Design the slide that holds one hub-motor wheel of an indoor robot and lets it spring up and down. Datum: the axle's centre line, in the plane of the guide posts; heights at ride height.

- Axle: 15 mm, with flats 12 mm apart above and below. Its shoulder lies 15.9 mm outboard, and the tyre's middle 46 mm outboard.
- Posts: two, vertical, 12.7 mm in diameter, 34 mm before and behind the axle, with ball bushes 22.225 mm in diameter and 60.3 mm long.
- Spring: 23 mm outside, midway between the posts, from 37.35 to 104.35 mm above the axle.
- Rubber stops, 28 mm across, sit round the posts and meet the slide after 8 mm down and 12 mm up. Their faces are 17.35 and 101.35 mm above the axle.
- Below 17 mm it passes an opening 42 mm long, fore and aft.
- Room: 17 mm outboard, 18 mm inboard, 120 mm long.
- Loads: 230 N up at the tyre; 10 N m about the axle.
- The wheel must come off downward. 40 a year.

The stops fix the body's height: from 17.35 + 8 = 25.35 mm to 101.35 - 12 = 89.35 mm above the axle, so 64 mm. That just houses the bushes. Each sits in a 22.26 mm seat, 61 mm deep, with a 3 mm shoulder below it. Retaining compound fills the 0.035 mm of clearance and holds the bush. Both seats are bored in one set-up, because they must run parallel.

The block is milled from 6061-T6 flat bar, 31.75 x 101.6 mm, whose faces stay as drawn. The spring sinks 52 mm into a 25 mm pocket between the bushes, which leaves 10 mm webs.

A 38 mm lug reaches down through the opening. Its slot, 15.1 mm wide, is open below, so the axle drops out. The lug ends 5.5 mm under the axle's centre and the flat lies at 6 mm, so a cap on four M5 threads clamps the flat and not the lug. At 10 N m, flats 9 mm wide take 10 / 0.006 = 1,700 N on 143 mm², or 12 MPa on average.

CAD program (build123d, mm):

```python
"""Carriage. Its origin lies on the axle. The cap presses the axle's flat into the slot."""

from build123d import *

PLATE = 6.35
LEAD_IN = 0.5
PITCH = {2.5: 0.45, 3: 0.5, 4: 0.7, 5: 0.8, 6: 1.0, 8: 1.25}
RUBBER_T = 6
SIDES = (1, -1)  # both ways from the middle


def grid(width, depth, x=0.0, y=0.0):
    return [(x + i * width / 2, y + j * depth / 2) for j in SIDES for i in SIDES]


WHEEL_D = 130
AXLE_Z = WHEEL_D / 2
AXLE_FLATS = 12
CASTER_H = 70
BASE_Z = CASTER_H
BASE_TOP = BASE_Z + PLATE
PILLAR_L = 96
MID_Z = BASE_TOP + PILLAR_L
TRAVEL_DOWN, TRAVEL_UP = 8, 12  # from the ride height: on a level floor the spring alone carries the body, so the wheel can drop as well as rise
GUIDE_OFFSET = 34
BUSH_BORE = 22.26
BUSH_SEAT = 61
BUSH_AT = [(0, s * GUIDE_OFFSET) for s in SIDES]
BUFFER_H = RUBBER_T
CARRIAGE_T, CARRIAGE_W, CARRIAGE_BORE = 31.75, 101.6, 15
CARRIAGE_LOW = BASE_TOP + BUFFER_H + TRAVEL_DOWN - AXLE_Z  # above the axle
CARRIAGE_TOP = MID_Z - BUFFER_H - TRAVEL_UP - AXLE_Z
LUG_W, LUG_DROP, AXLE_SLOT = 38, 5.5, 15.1
CLAMP_SCREWS = grid(16, 26)
CLAMP_THREAD = 12
SPRING_POCKET_D, SPRING_POCKET = 25, 52
UP, DOWN = (Align.CENTER, Align.CENTER, Align.MIN), (Align.CENTER, Align.CENTER, Align.MAX)


def level(z, down=False):
    return Plane((0, 0, z), x_dir=(1, 0, 0), z_dir=(0, 0, -1 if down else 1))


def holes(plane, spots, d, depth):
    with Locations(plane), Locations(*spots):
        Cylinder(d / 2, depth, align=DOWN, mode=Mode.SUBTRACT)


def core_depth(size, depth):
    return depth + 3 * PITCH[size]


def core_drill(size):
    return round(size - PITCH[size] + 0.01, 1)


def tapped(plane, spots, size, depth):
    holes(plane, spots, size, depth)
    holes(plane, spots, core_drill(size), core_depth(size, depth))


def mouths(plane, spots, d, wide):
    with Locations(plane), Locations(*spots):
        Cone(d / 2, wide / 2, (wide - d) / 2, align=DOWN, mode=Mode.SUBTRACT)


with BuildPart() as part:
    with Locations((0, 0, CARRIAGE_LOW)):
        Box(CARRIAGE_T, CARRIAGE_W, CARRIAGE_TOP - CARRIAGE_LOW, align=UP)
        Box(CARRIAGE_T, LUG_W, CARRIAGE_LOW + LUG_DROP, align=DOWN)
    with Locations((0, 0, AXLE_FLATS / 2)):
        Box(CARRIAGE_T, AXLE_SLOT, AXLE_FLATS, align=DOWN, mode=Mode.SUBTRACT)
    top = level(CARRIAGE_TOP)
    holes(top, BUSH_AT, CARRIAGE_BORE, CARRIAGE_TOP - CARRIAGE_LOW)
    holes(top, BUSH_AT, BUSH_BORE, BUSH_SEAT)
    mouths(top, BUSH_AT, BUSH_BORE, BUSH_BORE + 2 * LEAD_IN)
    holes(top, [(0, 0)], SPRING_POCKET_D, SPRING_POCKET)
    mouths(top, [(0, 0)], SPRING_POCKET_D, SPRING_POCKET_D + 2 * LEAD_IN)
    tapped(level(-LUG_DROP, down=True), CLAMP_SCREWS, 5, CLAMP_THREAD)

result = part.part
```
